This part carries a small motor on a drone's arm. Heights count from the mounting face, angles from the lead exit.

- Arm: four M2 screws on a 9 mm circle at 45°, 135°, 225° and 315°, entering 2 mm.
- Two ball bearings, 4 × 2 mm, outer rings glued; lower faces at 1.0 and 5.7.
- Stator: bore 5.2 mm with a flat 2.45 mm from the axis at -30°, from 3.6 to 7.6. Its collar, bore 5.3 mm, stands here at 2.0. Coils reach 5.1 mm radius and down to 2.35.
- Rotating ring, 14 mm outside, from 2.7 up.
- A 1.5 mm shaft turns in the bearings and ends at -0.35, in a 4 mm relief in the arm.
- A 3 mm E-clip at 0.45 to 0.75, fitted from 90°.
- Three lead joints, to be potted, in sleeves 4.0 mm wide.
- A 1.1 mm star sleeve at 269°, radius 4 mm, down to 0.2.

Axial load reaches 20 N either way. Cooling air leaves here. 50,000 a year.

Both bearings must share one axis, so plate and tube are one piece of 6061-T6, with tube and seats turned in one chucking, the lower seat back-bored through the tube. The seats are 4.02 mm for glue. Between them a 3.5 mm bore leaves a step that takes the axial load: the lower bearing pushes up against it, the upper one down.

The tube is 5.17 mm, which leaves a thin glue gap in the stator. Round the upper bearing its wall is 0.58 mm, and 0.40 mm at the flat that clocks the stator.

An 11.2 mm well clears the coils. Its floor at 2.0 mm carries the collar and gives one diameter of M2 thread. Underneath, a 5 mm well and a 3.2 mm way, both 0.9 mm deep, let the clip slide in.

The lead trough is 4.2 mm wide for 4.0 mm of sleeves, and keeps a 0.3 mm floor to hold the resin. Three curved slots, 1.7 mm wide, are vents; the one at 270° also takes the star sleeve.

The model, in CadQuery:

```python
"""Base. Mounting plate and bearing tube in one; the stator slides down the tube until its collar stands on the well's floor."""

import math
import cadquery as cq

MOTOR_D = 14.0
EDGE = 0.1  # broken edges and lead-ins
BEARING_D = 4.0
BEARING_W = 2.0
LOWER_BEARING_Z = 1.0
BASE_H = 2.45
RIM_EDGE = 0.15
PLATE_D = 11.8
PLATE_H = 1.8
LUGS = 4
LUG_ANGLE = 45
LUG_W = 2.9
LUG_ROOT_R = 1.0
LUG_CHAMFER_W, LUG_CHAMFER_H = 0.5, 0.75
TUBE_TOP_Z = 7.7
SEAT_D = BEARING_D + 0.02  # the outer rings are bonded
TUBE_BORE = 3.5  # step between the bearings
WELL_D, WELL_Z = 11.2, 2.0  # room for the end turns; its floor leaves 1 d of thread
TUBE_ROOT_D = 5.24  # below the rim
CLIP_WELL_D, CLIP_WELL_H = 5.0, 0.9
CLIP_WAY_W, CLIP_WAY_ANGLE = 3.2, 90  # the clip and its applicator slide in from the rim
MOUNT_PCD = 9.0
MOUNT_THREAD = 2.0
VENT_ANGLES = (90, 180, 270)
VENT_R, VENT_W, VENT_ARC = 4.0, 1.7, 20
TROUGH_X, TROUGH_W, TROUGH_R, TROUGH_Z = 3.2, 4.2, 1.3, 0.3  # lead exit toward +X; floor and walls hold the potting
STATOR_BORE = 5.2
TUBE_D = STATOR_BORE - 0.03  # glue gap
BORE_FLAT_X = 2.45  # flat in the stator's bore, under its first tooth: it clocks the stator on the tube
TUBE_FLAT_X, TUBE_FLAT_Z = BORE_FLAT_X - 0.04, 3.3
FIRST_TOOTH = -30  # from the lead exit


def relief_outline():
    """The base below its rim: a disc with four lugs."""
    lugs = (
        cq.Workplane("XY")
        .polarArray(MOTOR_D / 2, LUG_ANGLE, 360, LUGS)
        .rect(MOTOR_D / 2, LUG_W)
        .extrude(PLATE_H)
    )
    # Full between the two lugs beside the lead trough
    full = (
        cq.Workplane("XY")
        .rect(MOTOR_D, MOTOR_D, centered=False)
        .extrude(PLATE_H)
        .rotate((0, 0, 0), (0, 0, 1), -LUG_ANGLE)
    )
    return (
        cq.Workplane("XY")
        .circle(PLATE_D / 2)
        .extrude(PLATE_H)
        .union(lugs)
        .union(full)
        .edges("|Z")
        .filter(lambda e: abs(math.hypot(e.Center().x, e.Center().y) - PLATE_D / 2) < 1e-4)
        .fillet(LUG_ROOT_R)
    )


def vent():
    """A vent on +X: an arc slot with round ends."""
    a = math.radians(VENT_ARC / 2)
    c, s = math.cos(a), math.sin(a)
    outer, inner = VENT_R + VENT_W / 2, VENT_R - VENT_W / 2
    return (
        cq.Workplane("XY")
        .moveTo(outer * c, -outer * s)
        .threePointArc((outer, 0), (outer * c, outer * s))
        .tangentArcPoint((inner * c, inner * s), relative=False)
        .threePointArc((inner, 0), (inner * c, -inner * s))
        .tangentArcPoint((outer * c, -outer * s), relative=False)
        .close()
        .extrude(BASE_H)
    )


def trough():
    """The lead trough along +X, open past the rim."""
    return (
        cq.Workplane("XY")
        .box(MOTOR_D / 2, TROUGH_W, BASE_H, centered=(False, True, False))
        .edges("|Z")
        .fillet(TROUGH_R)
        .translate((TROUGH_X, 0, TROUGH_Z))
    )


r, seat = MOTOR_D / 2, SEAT_D / 2
base = (
    cq.Workplane("XZ")
    .polyline([
        (CLIP_WELL_D / 2, 0), (r - LUG_CHAMFER_W, 0), (r, LUG_CHAMFER_H), (r, BASE_H - RIM_EDGE), (r - RIM_EDGE, BASE_H),
        (WELL_D / 2, BASE_H), (WELL_D / 2, WELL_Z), (TUBE_ROOT_D / 2, WELL_Z), (TUBE_ROOT_D / 2, BASE_H), (TUBE_D / 2, BASE_H + EDGE),
        (TUBE_D / 2, TUBE_TOP_Z - RIM_EDGE), (TUBE_D / 2 - RIM_EDGE, TUBE_TOP_Z), (seat + EDGE, TUBE_TOP_Z), (seat, TUBE_TOP_Z - EDGE),
        (seat, TUBE_TOP_Z - BEARING_W), (TUBE_BORE / 2, TUBE_TOP_Z - BEARING_W),
        (TUBE_BORE / 2, LOWER_BEARING_Z + BEARING_W), (seat, LOWER_BEARING_Z + BEARING_W),
        (seat, CLIP_WELL_H + EDGE), (seat + EDGE, CLIP_WELL_H), (CLIP_WELL_D / 2, CLIP_WELL_H),
    ])
    .close()
    .revolve(360, (0, 0, 0), (0, 1, 0))
)

# Reliefs between the lugs
base = base.cut(cq.Workplane("XY").circle(r + 1).extrude(PLATE_H).cut(relief_outline()))

# Mounting threads and vents
base = base.cut(
    cq.Workplane("XY")
    .polarArray(MOUNT_PCD / 2, LUG_ANGLE, 360, LUGS)
    .circle(MOUNT_THREAD / 2)
    .extrude(BASE_H)
)
for angle in VENT_ANGLES:
    base = base.cut(vent().rotate((0, 0, 0), (0, 0, 1), angle))

# Way in for the clip
base = base.cut(
    cq.Workplane("XY")
    .box(r, CLIP_WAY_W, CLIP_WELL_H, centered=(False, True, False))
    .rotate((0, 0, 0), (0, 0, 1), CLIP_WAY_ANGLE)
)

# Lead trough
base = base.cut(trough())

# Flat that clocks the stator
base = base.cut(
    cq.Workplane("XY")
    .box(TUBE_D, TUBE_D, TUBE_TOP_Z, centered=(False, True, False))
    .translate((TUBE_FLAT_X, 0, TUBE_FLAT_Z))
    .rotate((0, 0, 0), (0, 0, 1), FIRST_TOOTH)
)

result = base
```
